- A fixed 80-tooth pulley at a robot arm's shoulder. The link swings round it, and its belt turns the forearm back. It also carries the arm's end stops.
- Datum: the top face of the reducer's flange; angles from the folded link. The reducer's 54 mm body rises 11 mm. Eight M3 screws on a 64 mm circle, the first at 0°, pass through to the turret.
- A 1 mm belt flange lies underneath. The HTD 3M belt runs from 1.5 to 16.5 mm up; the link's roof is at 17.5 mm. A tooth groove must lie at 0°, because the elbow's pulley is timed from there.
- The link's lug reaches down to 8 mm and out to 33.9 mm radius. At ±80° of swing it meets polyurethane pads, 7 mm radially × 10 × 9 mm high, centred at 31 mm radius and ±106°. The pads' upright edges are rounded to 1.5 mm.
- With the arm folded, a 3 mm pin must enter at 32 mm radius, 157.5°.
- Loads: 18 N m from the belt; 600 N on a pad (0.6 J into 300 N/mm).
- 600 a year, two per robot.

Belt anchor and end stop share one ring, because the lug already swings inside the belt. It is turned from 6061-T6 toothed bar, and the stop groove is milled.

The teeth are 16 mm long, 0.5 mm more than the belt at each edge. A 54.04 mm bore centres the pulley on the reducer's body.

The screw heads seat 3.5 mm above the reducer's flange and end at 6.5 mm. The groove's floor lies at 7 mm, so the lug passes over the heads with 1 mm under it. The groove is 70.2 mm across, just enough for the pads' outer corners, and still leaves 1.4 mm of metal under the tooth grooves. Its ends lie 5 mm beyond the ±106° lines, so each pad backs against solid metal and its 600 N doesn't hang on the glue.

A 3.4 mm hole midway between two screws takes the timing pin. If the pin won't enter, the arm isn't in its folded position.

The part in CadQuery (millimetres):

```python
"""Shoulder pulley. Stands still on the reducer's flange while the link swings round it; the link's lug runs in its groove, from pad to pad."""

import math
import cadquery as cq

BELT_PITCH = 3
BELT_LAND = 0.38
GROOVE_R, GROOVE_DEPTH, GROOVE_FLARE, GROOVE_TIP_R = 0.89, 1.28, 15, 0.3  # the HTD 3M groove; anodised, it leaves the tooth 0.02 of play
ARM_BELT = 15
SHOULDER_TEETH = 80
PULLEY_WEB = {"rotation": 8.5, "reach": 2.5, "shoulder": 3.5, "elbow": 9, "wrist": 5}  # from a made pulley's seat to its screws' heads
PULLEY_FLANGE = {"rotation": (41, 1.5), "shoulder": (80, 1), "elbow": (41, 1), "post": (27, 0.8), "wrist": (49.4, 0.8)}  # diameter and thickness
REDUCER_14 = dict(flange=74, flange_t=7, bolts=(64, 8), body=54, depth=26, out_z=19, in_z=-32.5, bore=14, shaft=18, out=45, out_bolts=(34, 8), out_m=3, end=27, end_bolts=(20.5, 6))  # bolts: circle, count
LINK_R = 43
TIMING_HOLE_D = 3.4
STOP_SWING = 80
STOP_PAD = (7, 10, 1.5)
STOP_PAD_R = 31
STOP_PAD_ANGLE = 26
STOP_GROOVE_D = 70.2
STOP_GROOVE_FLOOR = 7
SHOULDER_TIMING_ANGLE = 157.5
METRIC = {2: (2.4, 0.4, 3.8, 1.5), 2.5: (2.9, 0.45, 4.5, 2), 3: (3.4, 0.5, 5.5, 2.5), 4: (4.5, 0.7, 7, 3), 5: (5.5, 0.8, 8.5, 4), 6: (6.6, 1, 10, 5), 8: (9, 1.25, 13, 6)}
PILOT_PLAY = 0.04


def polar(r, angle):
    return r * math.cos(math.radians(angle)), r * math.sin(math.radians(angle))


def shifted(point, r, angle):
    """The point moved by r in the direction of that angle."""
    dx, dy = polar(r, angle)
    return point[0] + dx, point[1] + dy


def turned(point, angle):
    return shifted(polar(point[0], angle), point[1], angle + 90)


def pitch_r(teeth):
    return teeth * BELT_PITCH / (2 * math.pi)


def toothed(teeth, z0):
    """The closed outline of the teeth at the height z0, with a groove on the x axis."""
    tip = pitch_r(teeth) - BELT_LAND
    centre = tip - GROOVE_DEPTH + GROOVE_R
    normal = 90 + GROOVE_FLARE  # of the groove's upper flank

    # the round between flank and land touches both
    reach = polar(centre, normal)[0] + GROOVE_R + GROOVE_TIP_R
    land = normal - math.degrees(math.acos(reach / (tip - GROOVE_TIP_R)))
    tip_centre = polar(tip - GROOVE_TIP_R, land)

    foot = shifted((centre, 0), GROOVE_R, normal)
    flank = shifted(tip_centre, GROOVE_TIP_R, normal - 180)
    middle = shifted(tip_centre, GROOVE_TIP_R, (land + normal - 180) / 2)

    face = cq.Workplane("XY", origin=(0, 0, z0)).moveTo(*polar(tip, -land))
    for k in range(teeth):
        angle = 360 * k / teeth
        low_middle, low_flank, low_foot = [turned((x, -y), angle) for x, y in (middle, flank, foot)]
        face = (
            face.threePointArc(low_middle, low_flank)
            .lineTo(*low_foot)
            .threePointArc(polar(centre - GROOVE_R, angle), turned(foot, angle))
            .lineTo(*turned(flank, angle))
            .threePointArc(turned(middle, angle), polar(tip, angle + land))
            .threePointArc(polar(tip, angle + 180 / teeth), polar(tip, angle + 360 / teeth - land))
        )
    return face.close()


SHOULDER_PULLEY_T = ARM_BELT + 2
SHOULDER_TIMING_AT = polar(REDUCER_14["bolts"][0] / 2, SHOULDER_TIMING_ANGLE)


def wedge(angle, aside):
    """What lies about the x axis between two lines, each so far beyond a ray at that angle."""
    side = [polar(2 * LINK_R, angle / 2), turned((LINK_R, aside), angle), turned((LINK_R / 3, aside), angle)]
    return side + [(x, -y) for x, y in reversed(side)]


groove_depth = SHOULDER_PULLEY_T - STOP_GROOVE_FLOOR
groove = (
    cq.Workplane("XY", origin=(0, 0, STOP_GROOVE_FLOOR))
    .polyline(wedge(STOP_SWING + STOP_PAD_ANGLE, STOP_PAD[1] / 2))
    .close()
    .extrude(groove_depth)
    .intersect(cq.Workplane("XY", origin=(0, 0, STOP_GROOVE_FLOOR)).circle(STOP_GROOVE_D / 2).extrude(groove_depth))
    .edges("|Z")
    .filter(lambda e: abs(e.Center().y) > STOP_PAD_R)
    .fillet(STOP_PAD[2] + 0.1)
)

bolt_circle, bolt_count = REDUCER_14["bolts"]
pulley = (
    toothed(SHOULDER_TEETH, PULLEY_FLANGE["shoulder"][1])
    .extrude(SHOULDER_PULLEY_T - PULLEY_FLANGE["shoulder"][1])
    .faces(">Z")
    .workplane(origin=(0, 0, 0))
    .hole(REDUCER_14["body"] + PILOT_PLAY)
    .cut(groove)
    .pushPoints([SHOULDER_TIMING_AT])
    .hole(TIMING_HOLE_D)
    .polarArray(bolt_circle / 2, 0, 360, bolt_count)
    .cboreHole(METRIC[3][0], METRIC[3][2] + 0.5, SHOULDER_PULLEY_T - PULLEY_WEB["shoulder"])
)

result = pulley
```
